Rain must not enter an outdoor equipment cabinet where a steel mast passes through its roof. The mast is 40 × 70 mm with 8 mm corner radii. Measured from its middle, the roof's slot is 28 mm wide to each side, reaches 49 mm forward, and runs out through the back edge; the back wall's outer face is 44.5 mm behind. A welded cap of 54 × 94 mm tops the mast, and its underside is only 5 mm above the roof. The seal is fitted after the roof is on, for 60 cabinets a year. Nothing moves here, but the mast and the sheet metal shake.

The cap is larger than the mast all round, so a closed ring wouldn't slide on. The seal is therefore split along the mast's middle into two halves that come in from the sides. The second half is the first turned over, so there is one shape to cut.

Each half is 42 mm wide and 107.5 mm long, with half the opening for the mast cut out. It laps the slot by 14 mm at the side and at the front, which gives the sealant a proper bed. Behind the mast a 4.5 mm strip reaches to the outer face of the back wall and covers the gap there, but for a 5 mm groove along the mast that the sealant fills.

The sheet is 4 mm thick and leaves 1 mm under the cap. EPDM stands weather and follows the shaking. At 120 pieces a year a laser cuts them from sheet without a die. The cutout is 5 mm larger than the mast all round, 50 × 80 mm with 13 mm corners. With one of the mast's own size the halves wouldn't go home: the cap's fillet weld runs round the mast in the corner under the cap, and with legs of 5 mm it still stands 4 mm out at the sheet's upper face. A thick bead of sealant goes round the mast before the halves are pushed in, and fills the groove.

The model, in CadQuery:

```python
"""Mast collar."""

import cadquery as cq

MAST_W = 40
MAST_D = 70
MAST_R = 8
MAST_BACK = 197
MAST_MIDDLE = MAST_BACK + MAST_D / 2
BRACKET_T = 8
SHEET = 1.5
INSIDE_BACK = MAST_BACK - BRACKET_T
CABINET_BACK = INSIDE_BACK - SHEET
COLLAR_W, COLLAR_FRONT, COLLAR_T = 42, 295, 4  # each half of the rubber collar round the mast
COLLAR_GROOVE = 5  # between mast and rubber: clears the cap's weld, and is filled with sealant


def make_mast_collar():
    """One half of the rubber that closes the roof round the mast; x runs out from the mast's middle, y is the depth from it."""
    opening = (
        cq.Workplane("XY")
        .rect(MAST_W + 2 * COLLAR_GROOVE, MAST_D + 2 * COLLAR_GROOVE)
        .extrude(COLLAR_T)
        .edges("|Z")
        .fillet(MAST_R + COLLAR_GROOVE)
    )
    return (
        cq.Workplane("XY", origin=(0, CABINET_BACK - MAST_MIDDLE, 0))
        .box(COLLAR_W, COLLAR_FRONT - CABINET_BACK, COLLAR_T, centered=False)
        .cut(opening)
    )


result = make_mast_collar()
```
